A small bevel gear turns the crank that bends the middle joint of a robot finger, with up to 1.2 N m in either direction. Measured outward from the point where the gear axes cross, it runs on a 4 mm shaft by way of a bush 5.6 mm across whose flange face lies at 9.8 mm, and the crank's hub, 4.7 mm long, sits on it between 13.3 and 18 mm, with a bore that can be shaped to suit up to 9 mm across. Its mate has 20 stub teeth of module 1.2 with a profile shift of -0.25, lies at right angles and turns at half its speed; the joint is open to a clean, dry room, the shop has no milling cutter under 1 mm, and 20 gears a year are wanted.

Twice the speed of a 20-tooth mate gives 10 teeth. So few teeth would be weak at the root, so they get a profile shift of +0.25, which brings the tips to 14.3 mm across. At mid-face the load is 1.2 N m / 5.3 mm = 225 N. Over 3 mm of face, with a form factor of 0.3, that is about 230 MPa, which suits hardened 16MnCr5. The blank is turned and the teeth are milled.

Behind the teeth a shank carries the crank. A key would cut through it, because the bush leaves little wall. Instead the shank is milled to a hexagon 7.52 mm across flats from 13.3 to 18 mm, for a crank bore of 7.50. That leaves 0.96 mm of wall at the flats. The corners are rounded to 1.1 mm, so a 2 mm cutter can mill the matching bore. The step where the hexagon begins is the shoulder that sets the crank's position.

The model, in CadQuery:

```python
"""Crank bevel."""

import math
import cadquery as cq

PRESS = 0.02  # interference of hexagon seats
RELIEF = 0.2
BEVEL_BACKLASH, PRESSURE_ANGLE = 0.025, 20
INNER_FORM = (1.2, 0.8)
TIP_RELIEF = (0.01, 0.4)  # depth and height; each pair is lapped together before it is fitted
INNER_PINION = (10, 20, 0.25, 3, *INNER_FORM)
SMALL_BUSH_D = 5.6
INNER_FRONT = 9.8
SEAT_FLATS, SEAT_R = 7.5, 1.1  # the hub is pressed on a milled hexagon, up to a shoulder
CRANK_HUB_D = 9.4
CRANK_SEAT = 13.3
CRANK_IN = 16
CRANK_T = 2


def bevel_cone(gear):
    """Pitch angle, cone distance, addendum and the small end's scale."""
    teeth, mate, shift, face, module, addendum = gear
    distance = module * math.hypot(teeth, mate) / 2
    return math.atan2(teeth, mate), distance, (addendum + shift) * module, 1 - face / distance


def bevel_gap(gear):
    """Half a tooth gap at the large end, as (width, height over the pitch cone): its root, then points of the spherical involute with its tip relief."""
    teeth, _, shift, _, module, stub = gear
    pitch, distance, addendum, _ = bevel_cone(gear)
    angle, (relief, relieved) = math.radians(PRESSURE_ANGLE), TIP_RELIEF
    base, foot = math.asin(math.sin(pitch) * math.cos(angle)), addendum - 2 * stub * module

    def involute(cone):
        cone = max(cone, base)
        return math.acos(min(math.cos(cone) / math.cos(base), 1)) / math.sin(base) - math.acos(min(math.tan(base) / math.tan(cone), 1))

    flank = []
    for height in (foot + (addendum + 0.3 - foot) * k / 8 for k in range(9)):
        cone = pitch + math.atan(height / distance)
        thinned = BEVEL_BACKLASH + 2 * relief * max(1 + (height - addendum) / relieved, 0) ** 2
        half = (math.pi / 2 - 2 * shift * math.tan(angle) + thinned / module) / teeth + involute(cone) - involute(pitch)
        x, y, z = math.sin(cone) * math.cos(half), math.sin(cone) * math.sin(half), math.cos(cone)
        reach = distance / (x * math.sin(pitch) + z * math.cos(pitch))
        flank.append((y * reach, (x * math.cos(pitch) - z * math.sin(pitch)) * reach))
    slope = cq.Edge.makeSpline([cq.Vector(w, h, 0) for w, h in flank]).tangentAt(0)
    return [(0, flank[0][1] - flank[0][0] * min((1 - max(slope.x, 0)) / slope.y, math.cos(pitch))), *flank]


def bevel_rim(gear, front):
    """Corners (r, z) of the blank: front face, front cone, tips."""
    pitch, distance, addendum, small = bevel_cone(gear)
    r, z = distance * math.sin(pitch) + addendum * math.cos(pitch), distance * math.cos(pitch) - addendum * math.sin(pitch)
    return [(r * small - (front - z * small) / math.tan(pitch), front), (r * small, z * small), (r, z)]


def bevel_heel(gear, hub):
    """Where the back cone meets a hub."""
    pitch, distance, _, _ = bevel_cone(gear)
    return hub / 2, (distance - hub / 2 * math.sin(pitch)) / math.cos(pitch)


def bevel_gap_cutter(gear):
    """The tooth gap on +x, lofted from beyond the small end to beyond the large end."""
    pitch, distance, _, small = bevel_cone(gear)
    root, *flank = bevel_gap(gear)
    along = cq.Vector(math.sin(pitch), 0, math.cos(pitch))
    sections = []
    for size in (small - 0.7 / distance, 1 + 0.15 / distance):
        a = [(w * size, h * size) for w, h in flank]
        b = [(-w, h) for w, h in a]
        low = (0, root[1] * size)
        plane = cq.Plane(origin=along * (distance * size), xDir=(0, -1, 0), normal=along)
        sections.append(
            cq.Workplane(plane)
            .spline(a)
            .lineTo(*b[-1])
            .spline(b[::-1])
            .threePointArc(low, a[0])
            .wire()
            .val()
        )
    return cq.Workplane(obj=cq.Solid.makeLoft(sections, True))


top = CRANK_IN + CRANK_T
lead_in = (CRANK_HUB_D - SEAT_FLATS) / 2 + RELIEF  # runs under the flats
CRANK_BEVEL = [
    (SMALL_BUSH_D / 2, INNER_FRONT),
    *bevel_rim(INNER_PINION, INNER_FRONT),
    bevel_heel(INNER_PINION, CRANK_HUB_D),
    (CRANK_HUB_D / 2, top - lead_in),
    (CRANK_HUB_D / 2 - lead_in, top),
    (SMALL_BUSH_D / 2, top),
]

part = cq.Workplane("XZ").polyline(CRANK_BEVEL).close().revolve(360, (0, 0), (0, 1))

# Teeth
teeth = INNER_PINION[0]
gap = bevel_gap_cutter(INNER_PINION)
for k in range(teeth):
    part = part.cut(gap.rotate((0, 0, 0), (0, 0, 1), 360 / teeth * k))

# The hexagon by which the hub is driven; it has a corner on +x
hexagon = (
    cq.Workplane("XY", origin=(0, 0, CRANK_SEAT))
    .polygon(6, 2 * (SEAT_FLATS + PRESS) / math.sqrt(3))
    .extrude(top - CRANK_SEAT)
    .edges("|Z")
    .fillet(SEAT_R + PRESS / 2)
)
waste = (
    cq.Workplane("XY", origin=(0, 0, CRANK_SEAT))
    .circle(SEAT_FLATS)
    .extrude(top - CRANK_SEAT)
    .cut(hexagon)
)

result = part.cut(waste)
```
